A drone's landing gear has a left and a right skid, whose tubes meet end to end under the hub. A piece inside the tubes must make them act as one bar.

1. The tubes are 22 mm outside and 16 mm inside, with a 0.4 mm gap at the joint. Their bores are straight for 120 mm to each side.
2. At a 5 g landing the joint bends by 166 N·m in the vertical plane.
3. Each tube has one 4.5 mm hole in its side wall, level with its axis and 36 mm from the joint's middle, for an M4 x 10 button-head screw. Both holes face the same way.
4. The skids are slid on by hand at assembly and may be parted for repair.
5. It works outdoors, in crop chemicals. 300 a year.

Everything here follows from the bending at the gap, where this piece is alone. The bore allows 16 mm at most. A solid bar of 15.7 mm slides in with 0.3 mm of play and has a section modulus of 380 mm³, so 166 N·m makes 438 MPa. 6061-T6 would yield at about 276 MPa; 7075-T6 holds to about 503 MPa. A hollow bar would eat into that margin.

The length of 110 mm puts 55 mm into each tube, which keeps the push on the bore near 3 kN. Chamfers of 1 mm lead the ends in.

The two M4 threads enter from the side, at mid-height, where vertical bending leaves the metal almost unstressed. They are blind, with 9 mm of thread. The bar is turned half at a time and tapped in a jig.

CAD program (CadQuery, mm):

```python
"""Skid joiner. Stands inside both skids and carries the bending across their joint"""

import cadquery as cq

PITCH = {2.5: 0.45, 3: 0.5, 4: 0.7, 5: 0.8, 6: 1, 8: 1.25, 10: 1.5}
SKID_D = 22
SKID_WALL = 3
JOINER_L, JOINER_SCREW = 110, 36


def tap(body, plane, m, points, depth):
    """Blind threads, with the tap drill's run-on below them."""
    return (
        body.copyWorkplane(plane)
        .pushPoints(points)
        .cboreHole(m - PITCH[m], m, depth, depth + 2 * PITCH[m])
    )


JOINER_D, JOINER_TAP = SKID_D - 2 * SKID_WALL - 0.3, 9

joiner = cq.Workplane("XY").cylinder(JOINER_L, JOINER_D / 2).faces("|Z").edges().chamfer(1)

result = tap(
    joiner,
    cq.Workplane("YZ", origin=(JOINER_D / 2, 0, 0)),
    4,
    [(0, -JOINER_SCREW), (0, JOINER_SCREW)],
    JOINER_TAP,
)
```
